Design the pin that pushes a microplate into the far corner of its pocket. It stands on a sprung arm under the deck and works through a slot at the pocket's corner. The plate must go straight down by hand, with no latch.

Heights are from the arm's top face: pocket floor 2.24 mm, deck top 9.24 mm. The arm is 4.76 mm thick and has a reamed 2.98 mm hole for the pin. The slot is 10 mm wide and 12.96 mm long with round ends, and must stop the pin after 3.96 mm of travel.

Plate corners have radii from 1.6 to 4.8 mm. With the pin at its rest stop, the corner of a plate lined up with the pocket may come within 1.1 mm of the pin's axis; the corner of a located plate would lie 2.2 to 3.5 mm from it. The arm then presses sideways with about 3 N. An empty plate weighs 55 g and must not be lifted. Plates slide on the pin daily, and it is wiped with 70 % ethanol. Yearly need: 750.

A plate coming straight down has to move the pin aside by itself, so the pin is a cone. It narrows from 9 mm to 0.5 mm over 7.1 mm of height. The tip's 0.25 mm radius stays outside even a corner 1.1 mm from the axis, so a plate lined up with the pocket lands on the slope.

Below the cone is a straight foot, 9 mm across and 3.4 mm high. It ends 1.16 mm above the pocket floor, so a seated plate is pushed only sideways. On the cone, 3 N would lift it with 3 x tan 31° = 1.8 N, against a weight of 0.5 N. The foot's 4.5 mm radius also exceeds the 3.5 mm to the roundest corner, so every plate is pressed.

The same 9 mm gives the travel: 12.96 - 9 = 3.96 mm.

The 3 mm shank presses into the 2.98 mm hole, with a 0.3 mm chamfer to start it. All of it is round, so it is turned, from 303 stainless, which cuts freely and stands ethanol.

The model, in CadQuery:

```python
"""Pusher pin. A cone for the pusher's nose: its point stands outside the pocket's corner, and its foot reaches every plate corner from R1.6 to R4.8"""

import cadquery as cq

PUSHER_PIN_D = 9

r = PUSHER_PIN_D / 2
result = (
    cq.Workplane("XZ")
    .polyline([(0, -4.5), (1.2, -4.5), (1.5, -4.2), (1.5, 0), (r, 0), (r, 3.4), (0.25, 10.5), (0, 10.5)])
    .close()
    .revolve(360, (0, 0, 0), (0, 1, 0))
)
```
